The pump unit of a training glove needs a socket for its five-way air plug. It sits in the joint between two case shells and leads each port to a silicone tube of 3 mm bore inside.

Datum: the socket's outer face at the middle port, z into the case. The plug has five spigots, 9 mm apart, 5.1 mm across and 6.5 mm long. Each carries an O-ring of 1.5 mm cord in a groove 3.1 mm across, centred at z = 4. Two latch arms lie from 25.3 to 26.7 mm either side of the middle, one 9 mm wide, the other 6.5 mm. Their hooks point outward by 0.8 mm and catch from z = 4.25.

The case opening is 60.3 × 13.3 mm. Behind the wall is a slot, 65 × 17.9 mm, from z = 1.9 to 4.1, whose sides take push and pull.

Air runs from −65 to +100 kPa. The plug is pushed in and pulled out at every session. 20,000 a year.

One ABS moulding does the sealing, latching and mounting.

Each port is 5.44 mm across at the O-ring. The gap to the groove is (5.44 − 3.1) / 2 = 1.17 mm, so the 1.5 mm cord is squeezed by 22 %. The mouth widens to about 6.2 mm to lead the ring in, and the bore is 7.2 mm deep, so the spigot never bottoms.

At 100 kPa the five ports push the plug out with 5 × 23 mm² × 0.1 = 12 N. The latches carry this through two windows whose outer edges the hooks catch by about 0.65 mm. The windows are 9.4 and 6.9 mm wide, so the plug goes into the socket one way up only. A lug on the flange's upper edge, 3 mm wide and 2 mm high, keys the socket to the case. Without it, face and flange are the same either way up. Fitted upside down, the socket then takes the plug upside down too, the five lines meet the tubes in reverse order, and the wrong fingers move. The lug stands at the end with the narrow window, 30.3 mm from the middle, where the slot is cut in a rib of each shell. The upper shell's designer is asked for a notch in the slot there, 4 mm wide and 2 mm deep, from z = 1.9 to 4.1 like the slot itself. The wrong way up, the lug stands on the lower shell's rib: flange and lug are 17.5 + 2 = 19.5 mm high in a slot of 17.9 mm, and the case stays 1.6 mm open.

The face is 60 × 13 mm. Behind it a flange of 64 × 17.5 × 1.6 mm sits in the case's slot and passes the load on without screws.

Inside, five bosses end in barbs 3.8 mm across at the crest, for the 3 mm tubes. The mould parts at the flange, cores the ports from the face and forms the barbs with two slides.

The part in CadQuery (millimetres):

```python
"""Air socket."""

import math
import cadquery as cq

BARB_D, BARB_RISE, BARB_LEAD, BARB_L, BARB_BORE = 3.4, 0.2, 0.35, 6, 1.4  # for tube 5 x 3; the tip is smaller than the tube's bore
PLUG_RING = (3, 1.5)
RING_SQUEEZE = 0.22
PORT_PITCH = 9
SPIGOT_L = 6.5
GROOVE_D = 3.1
PORT_BOSS = 7.8
SOCKET_FACE = (60, 13, 2.4)
SOCKET_FLANGE = (64, 17.5, 1.6)
SOCKET_LUG = (30.3, 3, 2)  # from the middle, width, height over the flange; a notch in the upper shell takes it
SOCKET_REACH = 9
PLUG_W = 47.6
LATCH_T = 1.4
LATCH_GAP = 1.5
LATCH_WIDTHS = {-1: 9, 1: 6.5}


def barb(d=BARB_D):
    """A barbed nipple, along +Z from its root."""
    r = d / 2
    return (
        cq.Workplane("XZ")
        .polyline([(0, 0), (r, 0), (r, BARB_L - 3), (r + BARB_RISE, BARB_L - 2.6), (r - 0.05, BARB_L - 0.5), (r - BARB_LEAD, BARB_L), (0, BARB_L)])
        .close()
        .revolve(360, (0, 0, 0), (0, 1, 0))
    )


def post(at, z0, z1, d, draft):
    """A round boss or hole, d across at z1 and wider toward z0."""
    high = z1 - z0
    root = d / 2 + high * math.tan(math.radians(draft))
    return cq.Workplane(obj=cq.Solid.makeCone(root, d / 2, high, cq.Vector(*at, z0)))


def rib(at, size, z0, z1, draft):
    """A rib that has that size at its top z1, and grows toward its root z0."""
    grow = 2 * (z1 - z0) * math.tan(math.radians(draft))
    return (
        cq.Workplane("XY", origin=(*at, z0))
        .rect(size[0] + grow, size[1] + grow)
        .workplane(offset=z1 - z0)
        .rect(*size)
        .loft(ruled=True)
    )


def tub(length, width, radius, z0, z1, draft):
    """A solid with round corners that narrows from its rim at z0 to its end at z1."""
    outline = cq.Sketch().rect(length, width).vertices().fillet(radius)
    return cq.Workplane("XY", origin=(0, 0, z0)).placeSketch(outline).extrude(z1 - z0, taper=draft)


PORTS = [(lane * PORT_PITCH, 0) for lane in range(-2, 3)]
SOCKET_T = SOCKET_FACE[2] + SOCKET_FLANGE[2]


def ring_seat(ring, shaft):
    """The bore in which an O-ring is squeezed on that shaft."""
    return shaft + 2 * ring[1] * (1 - RING_SQUEEZE)


def latch_windows():
    near, far = PLUG_W / 2 + 0.1, PLUG_W / 2 + LATCH_GAP + LATCH_T + 0.15
    return [rib((side * (near + far) / 2, 0), (far - near, width + 0.4), 0, SOCKET_T, 1) for side, width in LATCH_WIDTHS.items()]


seat = ring_seat(PLUG_RING, GROOVE_D)
socket = (
    tub(*SOCKET_FACE[:2], 3, SOCKET_FACE[2], 0, 1)
    .union(tub(*SOCKET_FLANGE[:2], 2, SOCKET_FACE[2], SOCKET_T, 1))
    .union(rib((SOCKET_LUG[0], SOCKET_FLANGE[1] / 2), (SOCKET_LUG[1], 2 * SOCKET_LUG[2]), SOCKET_FACE[2], SOCKET_T, 1))  # keys the socket to the case; its lower half lies in the flange
)
for at in PORTS:
    socket = (
        socket.union(post(at, SOCKET_T, SOCKET_REACH, PORT_BOSS, 1))
        .union(barb().translate((*at, SOCKET_REACH)))
        .cut(post(at, 0, SPIGOT_L + 0.7, seat - 0.05, 0.5))
        .cut(post(at, 0, 1, seat, 20))  # leads the O-ring in
        .cut(post(at, 0, SOCKET_REACH + BARB_L, BARB_BORE, 0.6))
    )
for window in latch_windows():
    socket = socket.cut(window)

result = socket
```
